In a small outrunner motor this is the fixed part: it joins the wound stator and the shaft's two bearings, 2 × 5 × 2.5 mm, to a 2 mm frame plate. Heights count from the plate's top: the stator, 4 mm high with a 6.24 mm bore, starts at 4.2, its windings hang down to 2.8, and propeller screws above may reach down to 9.3; four M2 screws on a 9 mm circle come up through the plate by 2 mm, and three phase wires leave sideways beneath the windings. It takes 25 mN m of torque, 3.2 N of thrust and 50 N downward in a hard landing, and 800 are made a year.

Shaft alignment matters most here, so both bearing seats and the stator's seat are turned in one chucking, from 7075-T6 bar; a back-boring tool reaches the far bearing seat through the bore. The bearings sit at the two ends of a tube 9 mm high, 6.5 mm apart between centres, against shoulders left by a 4.2 mm bore. The seats are 4.99 mm, a light press on the outer rings.

The tube is 6.2 mm outside, and a 6.8 mm step carries the stator at 4.2 mm. Glued over its 4 mm height, the stator loads the bond by only 8 N / 78 mm² = 0.1 MPa.

The flange is 13 mm across and 2.4 mm thick: 2 mm of screw fits inside it, and its top stays 0.4 below the windings. Four milled scallops lighten it, and the wires leave by one of them.

The model, in FreeCAD:

```python
"""Motor base."""

import math
import FreeCAD as App
import Part
from FreeCAD import Vector

M2 = 2
MOTOR_PCD = 9
BASE_D, BASE_T, BASE_SCALLOP = 13, 2.4, (7.6, 3)
TUBE_D, TUBE_TOP, SEAT_D, TUBE_BORE, LEAD_IN = 6.2, 9, 6.8, 4.2, 0.2
BEARING_D = 5
BEARING_W = 2.5
BEARING_SEAT = BEARING_D - 0.01
STATOR_Z = 4.2


def profile(*points):
    """A section in the XZ plane through points (x or radius, z)."""
    corners = [Vector(x, 0, z) for x, z in points]
    return Part.Face(Part.makePolygon(corners + corners[:1]))


def polar_cylinders(radius, height, distance, start=0):
    """Four upright cylinders, evenly spaced around the Z axis."""
    angles = [math.radians(start + 90 * i) for i in range(4)]
    return [Part.makeCylinder(radius, height, Vector(distance * math.cos(a), distance * math.sin(a), 0)) for a in angles]


seat, tube, bore = BEARING_SEAT / 2, TUBE_D / 2, TUBE_BORE / 2
base = profile((seat + LEAD_IN, 0), (BASE_D / 2 - LEAD_IN, 0), (BASE_D / 2, LEAD_IN), (BASE_D / 2, BASE_T), (SEAT_D / 2, BASE_T), (SEAT_D / 2, STATOR_Z), (tube, STATOR_Z),
               (tube, TUBE_TOP - LEAD_IN), (tube - LEAD_IN, TUBE_TOP), (seat + LEAD_IN, TUBE_TOP), (seat, TUBE_TOP - LEAD_IN), (seat, TUBE_TOP - BEARING_W),
               (bore, TUBE_TOP - BEARING_W), (bore, BEARING_W), (seat, BEARING_W), (seat, LEAD_IN)).revolve(Vector(0, 0, 0), Vector(0, 0, 1), 360)
# the phase wires leave by the inboard one
base = base.cut(polar_cylinders(BASE_SCALLOP[1], BASE_T, BASE_SCALLOP[0]))
base = base.cut(polar_cylinders(M2 / 2, BASE_T, MOTOR_PCD / 2, 45))

result = base.removeSplitter()
Part.show(result)
```
